Between a resonator guitar's saddle and its thin cone sits a piece that spreads the strings' load. Heights are from the cone's crown.
- The crown is flat, 60 mm across and 0.23 mm thick, with a 3.4 mm hole in the middle that can be reached from below.
- The saddle is a wooden strip, 59 mm long and 3 mm thick, standing on edge across the middle. It holds the strings 17 mm above the crown.
- The whole passes through a 66 mm opening in a fixed cover, and the cone can sit up to 1.6 mm off centre. It must never touch.
- The strings press with up to 104 N.
- It moves with the cone, so it must be light.

Wood is light and takes both glue and a screw, so this is a maple disc, routed from planed board and painted.

It is 60 mm across, so it loads the crown right out to its edge, where the cone's flank takes over. That leaves 3 mm to the cover all round, and 1.4 mm with the cone fully to one side.

The saddle is glued in a slot 3.1 mm wide and 2.5 mm deep, cut right across so a router can run through. The thickness of 9 mm leaves 6.5 mm under the slot. A 2.9 x 6.5 mm screw, less 0.7 mm for washer and cone, reaches 5.8 mm into the 2 mm pilot and stops short of the saddle. A 1 mm chamfer breaks the top edge.

CAD program (CadQuery, mm):

```python
"""Biscuit."""

import cadquery as cq

SADDLE_T = 3
GLUE_GAP = 0.1
BISCUIT_D, BISCUIT_CHAMFER = 60, 1
BISCUIT_T = 9
SADDLE_SLOT = 2.5
TAP_WOOD_PILOT = 2

biscuit = (
    cq.Workplane("XY")
    .circle(BISCUIT_D / 2)
    .extrude(BISCUIT_T)
    .faces(">Z")
    .edges()
    .chamfer(BISCUIT_CHAMFER)
    .faces(">Z")
    .workplane(origin=(0, 0, BISCUIT_T))
    .rect(2 * BISCUIT_D, SADDLE_T + GLUE_GAP)
    .cutBlind(-SADDLE_SLOT)
    .faces("<Z")
    .workplane(origin=(0, 0, 0))
    .hole(TAP_WOOD_PILOT)
)

result = biscuit
```
